A 3 kW, 13.56 MHz input needs a screened enclosure round its measuring board, which also holds the coaxial jack and carries its 7.7 A return current to an earthed wall. Taking the case's lower left front corner as datum (x right, y back, z up), the wall's front face is at y 85.6, with M3 screws coming through from behind at x 136, 160, 184, z 120.4 and 180.5. The jack's 31 mm square flange seats at z 188, centred on x 160, y 65, with four M3 screws on a 23 mm square and a 12 mm body below; its cable may pull sideways with 50 N, 17 mm above the seat. The board fills x 124 to 217, z 129 to 173, near y 79, and its plug leaves downward at the right. The case's lid, underside at z 198.1, has M3 screws at x 123 and 213.5, y 33. Motors limit the width to x 99 to 246. 400 a year.

The enclosure is an open pan, 106.5 x 62 mm and about 64 mm deep, with its mouth against the wall. It is laser cut and bent from bare 1.9 mm aluminium 5052-H32.

Roof and floor end in 13 mm lips, each with three clinched nuts. These six screws carry the return current. The other edges stop 0.3 mm short of the wall, so the lips seat first.

Small wings on all four walls close the corners that bending leaves open, down to a slit of about 0.3 mm and a notch of about 5 mm at each front corner.

The jack's four screws enter nuts in the roof. A 50 N pull makes 0.85 N m there. Taken on the jack's 31 mm width less two 4.2 mm nut holes, that is about 63 MPa, a third of the sheet's yield. Two posts tie the roof to the lid as well.

A 24.4 mm wide notch in the floor's rear right corner lets the board's plug through.

The model, in FreeCAD:

```python
"""Detector shield. The lips of roof and floor are screwed to the partition: they are the return of the RF input.

It is built in its place in the case, then laid mouth down, its front sheet on top: x stays, y is the case's z, and z is 23 less the case's y.
"""

import FreeCAD as App
import Part
from FreeCAD import Vector
import math

H = 200
T = 1.9  # all aluminium sheet, and its inside bend radius
EDGE = 7.5  # lip screws from each lip's folded edge
RELIEF = 2
NOTCH = 2 * T + 1
PARTITION = 87.5  # rear face of the earthed wall
CLINCH = {3: (4.2, 6.3, 1.5)}  # self-clinching nuts: shank, body, height
INPUT_X = 160
INPUT_Y = 65
INPUT_HOLES = 23
SHIELD_X, SHIELD_Y = (123, 213.5), 33
LONG_POST = 12
SHIELD = (SHIELD_X[0] - 8, 126, SHIELD_X[1] + 8, H - LONG_POST)
SHIELD_FRONT, LIP, LIP_X, PLUG_SLOT = SHIELD_Y - 10, 13, (INPUT_X - 33, INPUT_X + 33), (26.5, 20)
LIP_SCREWS = [(INPUT_X + x, z) for x in (-24, 0, 24) for z in (SHIELD[1] + T - EDGE, SHIELD[3] - EDGE)]
RIGHT, BACK, UP = Vector(1, 0, 0), Vector(0, 1, 0), Vector(0, 0, 1)
HOME = App.Placement(Vector(0, SHIELD_FRONT, 0), App.Rotation(RIGHT, 90))  # the flat sheet's place in the case


def fold(middle, inward, up, length, height, wing=0):
    """A flange, from the middle of its outer corner line; wings close box corners."""
    along = inward.cross(up)

    def at(u, v, w):
        return middle + inward * u + up * v + along * w

    def bend(radius, start, end):
        mid = 2 * T - radius * math.sqrt(0.5)
        return Part.Arc(at(*start, -length / 2), at(mid, mid, -length / 2), at(*end, -length / 2)).toShape()

    foot = Part.makePolygon([at(u, v, -length / 2) for u, v in ((2 * T, 0), (NOTCH, 0), (NOTCH, T), (2 * T, T))])
    wall = Part.makePolygon([at(u, v, -length / 2) for u, v in ((T, 2 * T), (T, height), (0, height), (0, 2 * T))])
    inside = bend(T, (2 * T, T), (T, 2 * T))
    outside = bend(2 * T, (0, 2 * T), (2 * T, 0))
    section = Part.Wire(foot.Edges + [inside] + wall.Edges + [outside])
    flange = Part.Face(section).extrude(along * length)
    if wing:
        corners = ((0, NOTCH), (T, NOTCH), (T, height), (0, height), (0, NOTCH))
        outline = Part.makePolygon([at(u, v, -length / 2 - wing) for u, v in corners])
        flange = flange.fuse(Part.Face(outline).extrude(along * (length + 2 * wing)))
    return flange


def pan(x0, z0, x1, z1, height, wing=0):
    y = SHIELD_FRONT - T
    width, depth = x1 - x0 - 2 * NOTCH, z1 - z0 - 2 * NOTCH
    x, z = (x0 + x1) / 2, (z0 + z1) / 2
    sheet = Part.makeBox(width, T, depth, Vector(x0 + NOTCH, y, z0 + NOTCH))
    return sheet.multiFuse([
        fold(Vector(x, y, z0), UP, BACK, width, height, wing),
        fold(Vector(x1, y, z), -RIGHT, BACK, depth, height, wing),
        fold(Vector(x, y, z1), -UP, BACK, width, height, wing),
        fold(Vector(x0, y, z), RIGHT, BACK, depth, height, wing),
    ]).removeSplitter()


def disc(place, way, d):
    return Part.makeCylinder(d / 2, 3 * T, place - way * (2 * T), way)


shield = pan(*SHIELD, PARTITION - SHIELD_FRONT - 0.3, wing=NOTCH - T - 0.2)

lip_length = LIP_X[1] - LIP_X[0]
for z in SHIELD[1], SHIELD[3] - T:
    relief = Part.makeBox(lip_length + 2 * RELIEF, NOTCH, T, Vector(LIP_X[0] - RELIEF, PARTITION - T - NOTCH, z))
    lip = fold(Vector(INPUT_X, PARTITION - T, z + T), -BACK, -UP, lip_length, LIP)
    shield = shield.cut(relief).fuse(lip).removeSplitter()

nut = CLINCH[3][0]
holes = [disc(Vector(INPUT_X + u * INPUT_HOLES / 2, INPUT_Y + v * INPUT_HOLES / 2, SHIELD[3]), UP, nut)
         for v in (-1, 1) for u in (-1, 1)]
holes += [disc(Vector(x, PARTITION - T, z), BACK, nut) for x, z in LIP_SCREWS]
holes += [disc(Vector(x, SHIELD_Y, SHIELD[3]), UP, nut) for x in SHIELD_X]
holes.append(disc(Vector(INPUT_X, INPUT_Y, SHIELD[3]), UP, 16))
# the board's plug passes here
holes.append(Part.makeBox(2 * PLUG_SLOT[0], 2 * PLUG_SLOT[1], T,
                          Vector(SHIELD[2] - PLUG_SLOT[0], PARTITION - PLUG_SLOT[1], SHIELD[1])))
shield = shield.cut(holes).removeSplitter()

result = shield.transformed(HOME.inverse().toMatrix())
Part.show(result)
```
